This frame carries everything on a 7 kg camera drone. Datum: centre of the deck's top; x right, y forward, z up.

- Arm feet, 44 × 30: at (±52, 114, −25), facing 42.5° forward of sideways and 2.5° up, turned 10° in the wall, front end up; at (±43, −111, −17), facing 44.5° aft and 0.6° up. Each brings 13.5 N m, and its cables through the middle of the foot, in a grommet 14 mm across.
- Leg feet, 40 × 25: at (±52, −20, −18), turned 7.5° in the wall, front end down.
- Every foot has 6 mm spigots at ±15 along and ±7.5 up, and a 38 × 23 plate inside.
- Two batteries slide forward at x ±33, undersides at z 4. Their 4 mm tongues stop at y 27.
- A spine stands on x 0. The hull covers y 40 to 112, and cables rise into it.
- Boards hang at z −9: 68 × 116 at y 24, 58 × 38 at y −77; also a radio, 67 × 20, at y −47.
- A cover closes the underside at z −38, sloping 3° down forward.

Rain, −20 to 50 °C; 20,000 a year.

Six feet at odd angles, battery guides and board posts in one piece, 20,000 times a year, call for a moulding. Glass-filled nylon gives the stiffness.

The deck is 2.5 mm thick and the skirt 3 mm. An arm's 13.5 N m acts about its foot's top edge, 22 mm from the lower screws, and pulls about 300 N on each of the two, which the inside plates spread.

Twelve posts stand against the skirt and take the lower cover's screws, so that frame and cover act as a closed box. Ribs cross under the deck at y −44 and y 4, on either side of the leg feet.

The mould opens along z. Slides on the diagonals form the arm pads with their tapered holes. The leg holes lie across the pull and off those diagonals, so they are drilled in a jig.

Rails 4 mm high leave each battery tongue 0.15 mm a side, and a rib across them at y 27 stops it. A 48 × 38 hatch at y 82 passes the cables.

The part in CadQuery (millimetres):

```python
"""Core frame. The deck's top lies at z = 268; x and y start at its centre."""

import math
import cadquery as cq

X, Y, Z = (1, 0, 0), (0, 1, 0), (0, 0, 1)
ORIGIN = (0, 0, 0)
SIDES = (1, -1)
WALL = 2  # moulded covers
DRAFT = 1  # mouldings
SMALL_BOSS, LARGE_BOSS = (4.6, 1.75), (6, 2.3)  # outside and pilot, for 2.2 and 2.9 tapping screws
FRONT_HINGE, FRONT_HEADING, FRONT_RISE = (89, 148, 245), 42.5, 2.5
REAR_HINGE, REAR_HEADING, REAR_RISE = (79, -146, 251.5), -44.5, 0.6
FRONT_DIP = 10  # the front hinges lean, so that these arms stow under the rear ones
ROOT_LENGTH = 50
FOOT_SCREWS = [(u, v) for u in (15, -15) for v in (7.5, -7.5)]  # arm roots and leg sockets alike
SPIGOT_HOLE = 6.2
DECK, DECK_WALL, FRAME_WALL, PAD_HALF = 268, 2.5, 3, 24.5
WAIST, WAIST_FROM, WAIST_TO = 52, -78, 68
RIM_LEVEL, RIM_SLOPE = 230, 3
KEEL = 214
BULKHEADS, POST_X, POST_SPIGOT, RIB = (-44, 4), 44.5, 2.5, 1.8  # ribs of frame and belly close a ring on each side of the legs
BELLY_SCREWS = [(s * x, y) for x, y in (*((POST_X, y) for y in BULKHEADS), (POST_X, 59), (46.5, -84), (11, -120.5), (18, 124.5)) for s in SIDES]
HATCH = (48, 38, 0, 82)  # the cables' way through the deck
UNDER_DECK = 259  # backs of the boards that hang under the deck
POWER_Y = 24
POWER_SCREWS = [(u, v) for u in (30, -30) for v in (54, -54)]
RECEIVER_Y = -77
RECEIVER_SCREWS = [(u, v) for u in (25, -25) for v in (15, -15)]
RADIO_Y = -47
RADIO_EAR = 30.5
LEG_Y = -20
LEG_LEVEL = 250
LEG_RAKE = 7.5
PACK_X = 33
PACK_FRONT = 37
PACK_UNDER = 272
TONGUE_SETBACK = 10
GUIDE_OFFSET = 3.15
GUIDE_FROM = -108
SPINE_SCREWS = (-98, -37, 22)
HULL_SCREWS = [(43, 68), (-43, 68), (31, 103), (-31, 103)]


def tan(degrees):
    return math.tan(math.radians(degrees))


def level(z):
    return cq.Location((0, 0, z))


def oblong(w, h, u=0, v=0):
    return [(u + w / 2, v - h / 2), (u + w / 2, v + h / 2), (u - w / 2, v + h / 2), (u - w / 2, v - h / 2)]


def mirrored(half):
    return list(half) + [(-u, v) for u, v in reversed(half) if u]


def inset(points, by):
    """An anticlockwise polygon with its sides moved inward, all alike or each by its own amount."""
    amounts, sides = by if isinstance(by, list) else [by] * len(points), []
    for (u0, v0), (u1, v1), amount in zip(points, points[1:] + points[:1], amounts):
        length = math.hypot(u1 - u0, v1 - v0)
        a, b = (v0 - v1) / length, (u1 - u0) / length
        sides.append((a, b, a * u0 + b * v0 + amount))
    return [((c * e - b * f) / (a * e - b * d), (a * f - c * d) / (a * e - b * d)) for (a, b, c), (d, e, f) in zip(sides[-1:] + sides, sides)]


def outline(place, points, radius=0):
    wire = cq.Wire.makePolygon([cq.Vector(u, v, 0) for u, v in points], close=True)
    if radius:
        face = cq.Face.makeFromWires(wire)
        wire = face.fillet2D(radius, face.Vertices()).outerWire()
    return wire.moved(place)


def blend(*sections):
    return cq.Solid.makeLoft(list(sections), True)


def prism(place, points, height, draft, radius=0):
    """Extrudes a polygon, which narrows by its draft."""
    lean = abs(height) * tan(draft)
    return blend(outline(place, points, radius), outline(place * level(height), inset(points, lean), radius and radius - lean))


def boss(places, way, d, height, draft=0):
    """A round boss, or the core of a bore, at each of a list of places."""
    if draft:
        solids = [cq.Solid.makeCone(d / 2, d / 2 - height * tan(draft), height, cq.Vector(at), cq.Vector(way)) for at in places]
    else:
        solids = [cq.Solid.makeCylinder(d / 2, height, cq.Vector(at), cq.Vector(way)) for at in places]
    return cq.Compound.makeCompound(solids)


def spots(plan, z):
    return [(x, y, z) for x, y in plan]


def screw_boss(body, places, size, height, depth=None):
    """Adds bosses for tapping screws, from their free ends up to the wall that they stand on."""
    body = body.union(boss(places, Z, size[0], height, -0.6))
    return body.cut(boss(places, Z, size[1], depth or height - 0.5, 0.5))


def point(place, x=0, y=0, z=0):
    return cq.Vector((place * cq.Location((x, y, z))).toTuple()[0])


def inward(place):
    return point(place, -1) - point(place)


class Arm:
    """One arm's hinge and its foot on the frame."""

    def __init__(self, side, front):
        (x, y, z), bearing, rise = (FRONT_HINGE, FRONT_HEADING, FRONT_RISE) if front else (REAR_HINGE, REAR_HEADING, REAR_RISE)
        bearing, dip = bearing if side > 0 else 180 - bearing, FRONT_DIP * front
        self.rise = rise
        self.axis = cq.Location((side * x, y, z), Z, bearing) * cq.Location(ORIGIN, Y, -rise)
        self.hinge = self.axis * cq.Location(ORIGIN, X, -dip if front == (side < 0) else 180 + dip)
        self.foot = self.hinge * cq.Location((-ROOT_LENGTH, 0, 0))

    def pad(self):
        """The two ends of this arm's pad on the frame, at the deck."""
        up = (DECK - point(self.foot).z) / math.cos(math.radians(self.rise))
        return [point(self.axis, -ROOT_LENGTH, v, up).toTuple()[:2] for v in (-PAD_HALF, PAD_HALF)]


ARMS = [Arm(1, True), Arm(-1, True), Arm(-1, False), Arm(1, False)]
LEGS = [
    cq.Location((s * (WAIST + (DECK - LEG_LEVEL) * tan(DRAFT)), LEG_Y, LEG_LEVEL), Z, 90 - 90 * s)
    * cq.Location(ORIGIN, Y, -DRAFT)
    * cq.Location(ORIGIN, X, -s * LEG_RAKE)
    for s in SIDES
]
RIM = cq.Plane((0, 0, RIM_LEVEL), X, (0, tan(RIM_SLOPE), 1))
FRAME_PLAN = mirrored(ARMS[3].pad() + [(WAIST, WAIST_FROM), (WAIST, WAIST_TO)] + ARMS[0].pad())
RADIO_SCREWS = [(s * RADIO_EAR, 0) for s in SIDES]


def frame_plan(z, wall=0):
    """The frame's outline at a height; each arm's pad leans as its arm rises."""
    side = [REAR_RISE, DRAFT, DRAFT, DRAFT, FRONT_RISE]
    return inset(FRAME_PLAN, [wall - (DECK - z) * tan(lean) for lean in side + [DRAFT] + side[::-1] + [DRAFT]])


BOARD_POSTS = [(u, y + v, UNDER_DECK) for y, screws in ((POWER_Y, POWER_SCREWS), (RECEIVER_Y, RECEIVER_SCREWS), (RADIO_Y, RADIO_SCREWS)) for u, v in screws]
BELLY_SEATS = [(x, y, round(RIM_LEVEL + 1 - y * tan(RIM_SLOPE))) for x, y in BELLY_SCREWS]  # screwed together here, frame and belly are one closed box


def frame_room():
    return blend(*(outline(level(z), frame_plan(z, FRAME_WALL), 2) for z in (KEEL - 1, DECK - DECK_WALL)))


def pack_guides(body, z, height):
    """Two rails for each pack's tongue, and a rib across them that stops it."""
    for x in (s * PACK_X + t * GUIDE_OFFSET for s in SIDES for t in SIDES):
        body = body.union(prism(level(z), oblong(2, PACK_FRONT - 3 - GUIDE_FROM, x, (PACK_FRONT - 3 + GUIDE_FROM) / 2), height, DRAFT, 0.8))
    for s in SIDES:
        body = body.union(prism(level(z), oblong(2 * GUIDE_OFFSET, WALL, s * PACK_X, PACK_FRONT - TONGUE_SETBACK + WALL / 2), height, DRAFT))
    return body


def core_frame_moulding():
    shell = blend(*(outline(level(z), frame_plan(z, edge), 3) for z, edge in ((KEEL, 0), (DECK - 1, 0), (DECK, 1))))
    below_rim = cq.Workplane(RIM).rect(400, 400).extrude(-60)
    frame = cq.Workplane(obj=shell).cut(frame_room()).cut(below_rim)
    frame = pack_guides(frame, DECK, PACK_UNDER - DECK)

    width, length, x, y = HATCH
    hatch = cq.Workplane(origin=(x, y, DECK)).rect(width, length).extrude(-DECK_WALL).edges("|Z").fillet(5)
    frame = frame.cut(hatch)
    ledge = y - length / 2  # a lug in the hatch locates the hull and takes the sprue
    frame = frame.union(prism(level(DECK - DECK_WALL), oblong(12, 4.6, 0, ledge), DECK_WALL, DRAFT))
    frame = frame.union(prism(level(DECK), oblong(11.8, 2, 0, ledge + 1.2), PACK_UNDER - DECK, DRAFT))

    frame = screw_boss(frame, BOARD_POSTS, SMALL_BOSS, DECK - WALL - UNDER_DECK)
    for x, y, z in BELLY_SEATS:  # each post stands against the skirt
        out = (0, y, 0) if abs(x) < POST_X else (x, 0, 0)
        foot = z + POST_SPIGOT + 0.5
        place = cq.Location(cq.Plane((x, y, foot), out, Z))
        frame = frame.union(prism(place, oblong(6, 5, 3), DECK - WALL - foot, -0.55))
        frame = screw_boss(frame, [(x, y, z)], LARGE_BOSS, DECK - WALL - z, 14)
    for y in BULKHEADS:
        frame = frame.union(prism(level(DECK - DECK_WALL), oblong(2 * POST_X, RIB, 0, y), -4.5, DRAFT))
    frame = screw_boss(frame, spots(HULL_SCREWS, DECK - 8), LARGE_BOSS, 8 - WALL, 8)
    frame = frame.cut(boss([(0, y, DECK) for y in SPINE_SCREWS], (0, 0, -1), 3.3, DECK_WALL))

    for arm in ARMS:
        way = inward(arm.foot)
        frame = frame.cut(boss([point(arm.foot, 0.2, u, v) for u, v in FOOT_SCREWS], way, SPIGOT_HOLE + 0.1, FRAME_WALL + 0.4, 4.2))
        frame = frame.cut(boss([point(arm.foot, 0.2)], way, 16, FRAME_WALL + 0.4, 4.2))
    return frame


piece = core_frame_moulding()

# the legs' holes are drilled after moulding
for leg in LEGS:
    piece = piece.cut(boss([point(leg, 0.2, u, v) for u, v in FOOT_SCREWS], inward(leg), SPIGOT_HOLE, FRAME_WALL + 2.5))

result = piece
```
